A tray on the back of a robot hangs on two brackets that stand wider apart than the tower's two columns. One part has to join them. Datum: the tower's centre line, midway between the bracket's screws.

- Brackets: M5 screws from the rear at x ±92, z ±13, each through a 10 mm steel sleeve that bears on this part.
- Columns: on the front side, centred at x ±65, 20 mm wide, with an upright 6 mm slot for M5 slot nuts.
- A cable bundle runs up the middle, 20 mm ahead; its tie snaps into a 6.6 mm hole.
- Depth available: 8 mm.
- Worst load: 17 N m on one bracket, bending it down and rearward, with 83 N of weight.
- Hidden inside the tower, dry.

We need 1,000 a year.

The brackets' screws come from the rear with no room for a spanner behind them, so this part must hold their threads. That favours steel over aluminium, and a flat bar is enough: 204 x 46 x 5 mm, laser-cut from S235 and zinc-plated.

On one side 17 N m becomes a couple on two screws 26 mm apart, 650 N each. In 5 mm an M5 thread has six turns; in 3 mm it would have fewer than four.

Between bracket and column the bar is twisted: 3 × 17,000/(46 × 5²) = 44 MPa. At 3 mm that would be 123, close to yielding in shear.

The four holes at x ±92 are tapped M5. The four at x ±65 are 5.5 mm clearance holes for screws into slot nuts, which let the bar be set level. One 6.6 mm hole in the middle takes the cable tie, which suits the same 5 mm.

The part in CadQuery (millimetres):

```python
"""Crossbar, drawn flat about the brief's datum: y is up (the brief's z), and the thickness runs forward from the rear face at z = 0. The screws' heights, 421 and 447, count from the floor."""

import cadquery as cq

CLEAR = {3: 3.4, 4: 4.5, 5: 5.5, 6: 6.6, 10: 11}  # clearance holes by thread


def pairs(*points):
    """Each point and its mirror image across the middle, left one first."""
    return [(s * x, *rest) for x, *rest in points for s in (-1, 1)]


BRACKET_X = 92
BRACKET_SCREW_ZS = (421, 447)
CROSSBAR_T = 5
CROSSBAR_Z = sum(BRACKET_SCREW_ZS) / 2
UPRIGHT_X = 65
BRACKET_SCREWS = pairs(*((BRACKET_X, z) for z in BRACKET_SCREW_ZS))
CROSSBAR_SCREWS = pairs(*((UPRIGHT_X, z) for z in BRACKET_SCREW_ZS))

result = (
    cq.Workplane("XY")
    .box(2 * BRACKET_X + 20, 46, CROSSBAR_T, centered=(True, True, False))
    .edges("|Z")
    .fillet(4)
    .faces(">Z")
    .workplane(origin=(0, 0, 0))
    .pushPoints([(x, z - CROSSBAR_Z) for x, z in CROSSBAR_SCREWS])
    .hole(CLEAR[5])
    .faces(">Z")
    .workplane(origin=(0, 0, 0))
    .pushPoints([(x, z - CROSSBAR_Z) for x, z in BRACKET_SCREWS])
    .hole(5)  # M5
    .faces(">Z")
    .workplane(origin=(0, 0, 0))
    .hole(CLEAR[6])  # for the cable bundle's tie
)
```
